Between a robot's cargo tub and its outer skin there is a 38 mm gap, and the skin needs something to be screwed to. Seven supports do this, 350 a year.

Take zero on the skin's inner face, on the line of its screws, level with the tub's underside. The tub's wall, 2 mm aluminium, is 38 inward. The skin's M4 screws come from outside at 24 and 156 up, and once the skin is on nobody can reach behind it. The skin's lower edge turns inward along the bottom, 2 thick. The tub's rim closes the gap at 200 up.

A 3 mm sensor lead runs lengthwise through the middle of the gap at 100 up, in a grommet for a 16 mm hole. The support carries only the skin and passing knocks. Rain gets in.

A Z of folded sheet bridges the gap with one flange on each side. I use 2 mm 5052, which can be spot welded to the aluminium tub, and two right-angle folds.

The outer flange is 28 wide. The screw line lies 12 mm from its edge and 16 from the fold, so the pressed-in M4 nuts sit on flat metal, clear of the bend. They stay put when the skin comes off, which answers the lack of access behind. Their holes are 5.4 mm, at 24 and 156 up. The inner flange, 24 wide, turns the other way, so a welding tip reaches it past the outer one.

The web is 38 deep and has a 16 mm hole for the lead's grommet. The piece is 188 high, from 6 to 194, and so stays off the skin's turned edge and the rim.

The part in CadQuery (millimetres):

```python
"""Upright. A Z between tub and skin. Origin on the skin's inner face, in line with the screws, at the bed's underside."""

import cadquery as cq

BED_Z, RIM_TOP = 450, 652
T, BEND_R = 2, 2  # every body panel: thickness and inside radius
BED_Y = 330
WALL_Y = 290
UPRIGHT_WEB = -16
SKIN_BOLT_ZS = (474, 606)
PROBE_Z = 550
LEAD_HOLE = 16
CLINCH = {4: (5.4, 7.9, 2), 5: (6.4, 8.7, 2), 6: (8.7, 11, 4)}  # hole, body, height

UPRIGHT_HOLE = (UPRIGHT_WEB, (WALL_Y + T - BED_Y) / 2, PROBE_Z - BED_Z)

depth, web = BED_Y - T - WALL_Y, UPRIGHT_WEB
height = RIM_TOP - BED_Z - 14
mid_z = 6 + height / 2


def bend(x, y):
    """Selects the upright edge at x, y."""
    return cq.selectors.NearestToPointSelector((x, y, mid_z))


part = (
    cq.Workplane("XY", origin=(0, 0, 6))
    .polyline([
        (12, 0), (web, 0), (web, T - depth), (web - 22, T - depth),
        (web - 22, -depth), (web + T, -depth), (web + T, -T), (12, -T),
    ])
    .close()
    .extrude(height)
    .edges(bend(web, 0) + bend(web + T, -depth))
    .fillet(BEND_R + T)
    .edges(bend(web + T, -T) + bend(web, T - depth))
    .fillet(BEND_R)
)

skin_holes = (
    cq.Workplane("XZ")
    .pushPoints([(0, z - BED_Z) for z in SKIN_BOLT_ZS])
    .circle(CLINCH[4][0] / 2)
    .extrude(3 * T)
)
lead_hole = cq.Workplane("YZ", origin=UPRIGHT_HOLE).circle(LEAD_HOLE / 2).extrude(3 * T)

result = part.cut(skin_holes).cut(lead_hole)
```
